- Carries the motor and the reducer of a robot's tool flange and closes the front of the wrist.
- Datum: wrist centre, distances forward along the flange axis.
- Wrist housing: front face at 38 mm, 52 × 82 mm with bevelled corners; bore Ø44; four M3 at ±14 across, ±29 up.
- Motor face at 25 mm: spigot Ø20, two M3 fixings on Ø28 put in from the motor's side, shaft Ø5.
- Reducer's fixed ring: back at 35 mm, Ø40, four M2.5 threads on Ø34.5.
- A Ø52 output ring turns from 44 mm onward.
- Zero mark: with the tool flange at zero, a 2 mm blade lies in a slot in the flange's rim, straight above the axis, and in a matching slot in this part's front face.
- The reducer is greased for life. No grease may reach motor or wrist. Shaft seal 5 × 22 × 6, O-ring 28 × 1.
- Peak bending moment 19 N m up and down, 27 N m sideways; peak flange torque 8.3 N m.
- 300 a year.

Motor and reducer must share one axis, and the grease must stay between them. One milled piece in 6061 does both: a 5 mm plate with the wrist's outline and a Ø44 boss behind it that drops into the housing. The plate ends at 43 mm, 1 mm behind the turning ring.

The reducer seat, seal seat and motor spigot seat lie on one axis through the boss. The shaft seal sits between motor and gear, and the O-ring has a recess under the reducer's ring. The reducer's screws pass outside that O-ring. The motor's threads are blind and end about 1.2 mm short of the recess, so no screw hole opens into the grease. A groove round the boss takes another O-ring, 41.5 × 1.5, against the housing.

The sideways moment is the harder one on the fixing screws: 27 N m over the 28 mm between them is 960 N, or 480 N for each of two M3 screws, which is light. The piece is anodised, as it is an outside face.

CAD program (OpenSCAD, mm):

```openscad
// J6 adapter.

$fn = 192;
eps = 0.01;

LEAD_IN = 0.5;
PILOT_PLAY = 0.04;
PITCH_M3 = 0.5;
TAP_DRILL_M3 = 2.5;
CLEARANCE_M2_5 = 2.9;
CLEARANCE_M3 = 3.4;
DRILL_POINT = 140;
MARK = 2;  // width and depth of the zero marks: at an axis's zero a blade of this thickness drops into the marks of both its links
WRIST_HALF = 26;
WRIST_FLAT = 15;
WRIST_TOP = 41;
WRIST_BOTTOM = -41;
WRIST_FRONT = 38;
WRIST_BEVEL = 13;
J6_MOTOR = [25, 20, 28, 3];
J6_MOTOR_X = 25;
J6_SPLINE_X = 35;
J6_ADAPTER_X = 43;
J6_BOSS_D = 44;
J6_SPLINE_D = 40;
J6_SPLINE_PCD = 34.5;
J6_RING_D = 52;
J6_SCREWS = [14, 29];

J6_GLAND = [41.7, 2, J6_MOTOR_X + 2];
// with the reducer's own seal, they shut the grease in for life: outside and width; bore and cord
J6_SEAL = [22, 6];
J6_SPLINE_O_RING = [28, 1];
J6_RECESS_X = J6_SPLINE_X - 0.8 * J6_SPLINE_O_RING[1];
CORNER_R = 3;

// Holes start at the origin and go down along -z.
module bored(d, depth, lead_in = LEAD_IN) {
    translate([0, 0, -depth])
        cylinder(h = depth + eps, d = d);
    if (lead_in > 0)
        translate([0, 0, -lead_in])
            cylinder(h = lead_in + eps, r1 = d / 2, r2 = d / 2 + lead_in + eps);
}

module drilled(d, depth) {
    point = d / 2 / tan(DRILL_POINT / 2);
    rotate_extrude()
        polygon([[0, eps], [d / 2, eps], [d / 2, -depth], [0, -depth - point]]);
}

module tapped_m3(depth) {
    bored(3, depth, 0);
    drilled(TAP_DRILL_M3, depth + 3 * PITCH_M3);
}

// Across the wrist: a box with bevelled edges.
module wrist_section() {
    polygon([
        [WRIST_FLAT, WRIST_BOTTOM],
        [WRIST_HALF, WRIST_BOTTOM + WRIST_BEVEL],
        [WRIST_HALF, WRIST_TOP - WRIST_BEVEL],
        [WRIST_FLAT, WRIST_TOP],
        [-WRIST_FLAT, WRIST_TOP],
        [-WRIST_HALF, WRIST_TOP - WRIST_BEVEL],
        [-WRIST_HALF, WRIST_BOTTOM + WRIST_BEVEL],
        [-WRIST_FLAT, WRIST_BOTTOM]
    ]);
}

module j6_adapter_plan() {
    offset(r = CORNER_R) offset(delta = -CORNER_R) wrist_section();
}

module boss() {
    r = (J6_BOSS_D - PILOT_PLAY) / 2;
    rotate_extrude()
        polygon([
            [0, J6_MOTOR_X],
            [r - LEAD_IN, J6_MOTOR_X],
            [r, J6_MOTOR_X + LEAD_IN],
            [r, WRIST_FRONT + eps],
            [0, WRIST_FRONT + eps]
        ]);
}

module gland() {
    translate([0, 0, J6_GLAND[2]])
        linear_extrude(J6_GLAND[1])
            difference() {
                circle(d = J6_BOSS_D + 1);
                circle(d = J6_GLAND[0]);
            }
}

module j6_adapter_holes() {
    // Circular spline seat
    translate([0, 0, J6_ADAPTER_X])
        bored(J6_SPLINE_D, J6_ADAPTER_X - J6_SPLINE_X);

    // O-ring recess
    translate([0, 0, J6_SPLINE_X])
        bored(J6_SPLINE_O_RING[0] + 2 * J6_SPLINE_O_RING[1], J6_SPLINE_X - J6_RECESS_X, 0);

    // Shaft seal seat
    translate([0, 0, J6_RECESS_X])
        bored(J6_SEAL[0], J6_SEAL[1]);

    // Motor spigot seat
    translate([0, 0, J6_MOTOR_X])
        rotate([180, 0, 0])
            bored(J6_MOTOR[1], J6_SPLINE_X - J6_MOTOR_X + 0.5, 0.3);

    // Motor screws
    for (a = [45, 225])
        rotate([0, 0, a])
            translate([J6_MOTOR[2] / 2, 0, J6_MOTOR_X])
                rotate([180, 0, 0])
                    tapped_m3(6);

    // Circular spline screws
    for (a = [0 : 90 : 270])
        rotate([0, 0, a])
            translate([J6_SPLINE_PCD / 2, 0, J6_MOTOR_X])
                rotate([180, 0, 0])
                    drilled(CLEARANCE_M2_5, J6_SPLINE_X - J6_MOTOR_X + 1);

    // Fixing screws
    for (y = [-1, 1], z = [-1, 1])
        translate([y * J6_SCREWS[0], z * J6_SCREWS[1], J6_ADAPTER_X])
            drilled(CLEARANCE_M3, J6_ADAPTER_X - WRIST_FRONT + 1);
}

// Zero mark of J6: a slot with a round end that runs out over the edge
module j6_adapter_mark() {
    run = WRIST_TOP - J6_RING_D / 2;
    translate([0, J6_RING_D / 2 + 2, J6_ADAPTER_X - MARK])
        linear_extrude(MARK + eps)
            union() {
                circle(d = MARK);
                translate([-MARK / 2, 0])
                    square([MARK, run]);
            }
}

difference() {
    union() {
        translate([0, 0, WRIST_FRONT])
            linear_extrude(J6_ADAPTER_X - WRIST_FRONT)
                j6_adapter_plan();
        boss();
    }
    gland();
    j6_adapter_holes();
    j6_adapter_mark();
}
```
